Floor of a stacker's machinery bay, 300 a year. Positions in mm: x from the centre line, y from the nose.

- Side plates: inner faces at x ±370. Below: walls at x ±162 to 174, y 20 to 372, and a cross wall with braces at y 372 to 404, out to x ±230. Above: a bulkhead at y 247 to 252.
- Lift cylinders at (±280, 220): 20 kN down each, on a 20 mm spigot, screwed from below.
- A drive plate above, on M12 screws at (122, 46), (−151, 127), (±151, 197), (±110, 295); 10 kN up.
- Passing through: a 270 mm bearing at (0, 165), a 44 mm gear nose at (−131, 73), a 12 mm switch at (0, 315), and 20 mm cable bundles at (±338, 218).
- A battery stop on M6 screws at (−255, 38.5) and (−205, 38.5).
- Lift parts descend behind y 260, outboard of x ±190; behind y 365, of x ±240.

The cylinders set the thickness. Each presses 20 kN between supports 196 mm apart, which gives 0.97 kN·m. If only a 100 mm strip carries it, less the spigot's 20.5 mm hole, a 20 mm plate sees 184 MPa, of the 345 that S355 bears at this thickness. The bulkhead stiffens it further. 20 mm also gives the M12 screws a full thread.

The outline follows the neighbours. It is 740 mm wide at the front and narrows to 348 mm behind y 252, where the lift parts come down. At the back it widens again to 460 mm and reaches y 404, over the braces.

A 276 mm hole clears the bearing by 3 mm all round. A notch from the front edge clears the gear nose, and a slot the switch. The cable holes are 32 mm, to take rubber bushes.

The plate is cut by laser, brushed and welded in. The laser leaves out the drive plate's six holes and the battery stop's two. They are drilled and tapped in a jig afterwards, because welding would shift them and a tap only follows its hole; the M6 threads' 5 mm core holes are also too small to laser through 20 mm.

The model, in OpenSCAD:

```openscad
// Bay floor. Open to the front over the well, where the drive plate closes it.

$fn = 96;

RAIL_X = 368;
MAST_SHIM_T = 2;
FRAME_X = RAIL_X + MAST_SHIM_T;
CYLINDER_X = 280;
CYLINDER_Y = 220;
BASE_SPIGOT = 20;
WELL_BACK_Y = 372;
FLOOR_BACK = 404;
GUSSET_X = [147, 205];
GUSSET_T = 25;
BOX_HALF = GUSSET_X[1] + GUSSET_T;
PLATE_T = 12;
WELL_X = 162;
FLOOR_T = 20;
DRIVE_PLATE_SCREWS = [[122, 46], [-151, 127], [151, 197], [-151, 197], [110, 295], [-110, 295]];
BULKHEAD_Y = 247;
BULKHEAD_T = 5;
FLOOR_WAY_D = 32;
FLOOR_WAYS = [[338, 218], [-338, 218]];  // cable ways through the bay floor
DRIVE_Y = 165;
DOG_R = 158;
SLEW_D = 270;
HOME_SWITCH_AT = [0, DRIVE_Y + DOG_R - 8];
BATTERY_AT = [-272, 117];
BATTERY = [180, 140, 720];
BATTERY_STOP = [90, 16, 16];
BATTERY_STOP_SCREWS = [[-25, 0], [25, 0]];
BATTERY_STOP_AT = [-230, BATTERY_AT[1] - (BATTERY[1] + BATTERY_STOP[1]) / 2 - 0.5];
SIDES = [1, -1];

back = BULKHEAD_Y + BULKHEAD_T;
well = WELL_X + PLATE_T;

// The corners of a right half, and those of the left after them.
function both_halves(corners) = concat(
    corners,
    [for (i = [len(corners) - 1 : -1 : 0]) [-corners[i][0], corners[i][1]]]
);

// Round holes at points of the floor.
module holes(d, at = [[0, 0]]) {
    for (p = at) translate(p) circle(d = d);
}

// An upright slot with round ends.
module oblong(width, height, at = [0, 0]) {
    translate(at) hull()
        for (s = SIDES) translate([0, s * (height - width) / 2]) circle(d = width);
}

// The floor's outline, its inner corners rounded.
module outline() {
    offset(r = -10) offset(delta = 10)
        polygon(both_halves([
            [well, 20], [300, 30], [FRAME_X, 45], [FRAME_X, back],
            [well, back], [well, WELL_BACK_Y],
            [BOX_HALF, WELL_BACK_Y], [BOX_HALF, FLOOR_BACK]
        ]));
}

// The opening to the front, with one round corner.
module front_opening(radius = 24) {
    hull() {
        polygon([[5 - WELL_X, 0], [70, 0], [70, 100]]);
        translate([5 - WELL_X + radius, 100 - radius]) circle(radius);
    }
}

linear_extrude(FLOOR_T) difference() {
    outline();
    holes(SLEW_D + 6, [[0, DRIVE_Y]], $fn = 360);
    front_opening();
    oblong(24, 60, [0, HOME_SWITCH_AT[1] - 18]);
    holes(BASE_SPIGOT + 0.5, [for (s = SIDES) [s * CYLINDER_X, CYLINDER_Y]]);
    holes(FLOOR_WAY_D, FLOOR_WAYS);
    holes(12, DRIVE_PLATE_SCREWS);
    translate(BATTERY_STOP_AT) holes(6, BATTERY_STOP_SCREWS);
}
```
